Two greased plastic gears of a steering servo turn on this fixed axle. Measure heights from the top of its seat, a plastic boss 3.4 mm across with a hole right through, 1.7 mm deep. The axle must stay put there, square and at a set height.

The lower gear's thrust face lies 0.45 mm up and should have 0.05 mm of end play. Below that face the gear is hollow, 4.2 mm across. Its narrow neck lets at most 1.3 mm through. When the motor stalls, the upper gear pushes the axle sideways at two heights: at 4.45 mm by 22 N in y and 12 N in x, and at 7.7 mm by 52 N in y and -28 N in x. A blind socket in the cover supports the far end from 10.1 mm up and ends at 11.7 mm.

Seat, bores and socket will be made to suit your diameter. The servo works in damp air. Yearly need: 300,000.

Bending sets the diameter. With both ends taken as hinged, the cover's socket bears 52 N, and the moment at the upper force is 52 × 2.4 = 125 N mm. At 1.2 mm diameter that gives about 740 MPa; at 1.0 mm it would be 1,270, too near the yield of hardened steel. The neck allows no more than 1.3 mm. So the pin is 1.2 mm, in 420 stainless, which hardens and resists damp.

A collar 2.2 mm across and 0.4 mm thick stops the press at the right height, sets the pin square on the boss and carries the lower gear with the 0.05 mm asked for. Heading forms it from wire without cutting the whole length down from thicker bar, which pays at 300,000 a year.

The pin is 13.2 mm long: 1.6 mm in the seat, knurled to grip, and the rest above, ending 0.1 mm short of the socket's end. Both ends have 0.1 mm chamfers to enter easily.

CAD program (OpenSCAD, mm):

```openscad
// Middle pin; z = 0 is its lower end, and the top of the seat lies at z = 1.6.

$fn = 96;

d = 1.2;
length = 13.2;
seat = 1.6;
collar_d = 2.2;
collar = 0.4;
pin_chamfer = 0.1;

// A cylinder that stands on z = 0, with both ends chamfered
module chamfered_cylinder(d, h, c) {
    r = d / 2;
    rotate_extrude()
        polygon([[0, 0], [r - c, 0], [r, c], [r, h - c], [r - c, h], [0, h]]);
}

// A headed collar stops the press, sets the pin square and carries the gear
// Its lower end has a rolled knurl, which is drawn plain
union() {
    chamfered_cylinder(d, length, pin_chamfer);
    translate([0, 0, seat])
        chamfered_cylinder(collar_d, collar, pin_chamfer);
}
```
